What keeps a pool robot's wheel on its axle is this part, 240,000 of them a year for four wheels. With heights taken outward along the axle from the track's inner edge, the fixed axle is a tube of 26 mm outside and 21.6 mm inside that ends at height 28.4, has a 5 mm wide slot in its end, and holds a boss at height 2 for a 4.2 mm thread-forming screw; the wheel's hub, of acetal, 37.4 mm across and with a 31.9 mm bore, ends at height 28 and turns at up to 52 rpm, wet and with grit about. It turns on a fixed bushing, which ends at height 28.3 and has a lug of its own in the slot, up to height 23.3. Someone who lifts the machine by one wheel pulls it outward with 64 N. A cap leaves room up to height 35 within radius 20.

The screw's boss lies 26 mm down inside the axle. A flat disc would need a screw some 40 mm long, so I give the disc a cup that reaches down to the boss. A common 13 mm screw then holds it, with its head at the bottom of the cup.

The flange is 37 mm across and 2.5 mm thick. It rests on the axle's end and leaves the hub 0.4 mm of play. A 64 N pull bends it about the cup, some 9.8 mm further in: 64 × 9.8 / 48 mm³ = 13 MPa, which acetal carries easily. Acetal also slides well when wet, but the hub is acetal too, and the two wear each other faster than unlike plastics would. They touch only when the wheel is pushed outward, and then rub at no more than 0.1 m/s, so I accept that wear.

A lug 3.6 mm wide stands in the axle's slot. Without it, the turning hub could drag the disc round and loosen the screw.

It is moulded, with the parting line round the flange.

CAD program (CadQuery, mm):

```python
"""Retaining disc."""

import math
import cadquery as cq

DRAFT = 0.6  # degrees, on the lug
SCREW_CLEAR = 4.6
TRACK_X = 156
HUB_R = 18.7
STUB_D = 26
KEY_WIDTH = 5
STUB_END = TRACK_X + 28.4
STUB_BOSS = TRACK_X + 2

seat, under = STUB_BOSS - TRACK_X, STUB_END - TRACK_X

disc = (
    cq.Workplane("XZ")
    .polyline([
        (SCREW_CLEAR / 2, seat),
        (6.4, seat),
        (7, seat + 0.6),
        (7.4, under),
        (HUB_R - 0.2, under),
        (HUB_R - 0.2, under + 1.8),
        (HUB_R - 0.9, under + 2.5),
        (5.2, under + 2.5),
        (4.8, seat + 2.5),
        (SCREW_CLEAR / 2, seat + 2.5),
    ])
    .close()
    .revolve(360, (0, 0, 0), (0, 1, 0))
)

# lug in the stub's slot
x0, x1 = 6.5, STUB_D / 2 - 0.4
length, width, height = x1 - x0, KEY_WIDTH - 1.4, 3
narrowing = 2 * height * math.tan(math.radians(DRAFT))
lug = (
    cq.Workplane("XY", origin=((x0 + x1) / 2, 0, under - height))
    .rect(length - narrowing, width - narrowing)
    .workplane(offset=height)
    .rect(length, width)
    .loft(ruled=True)
)

result = disc.union(lug)
```
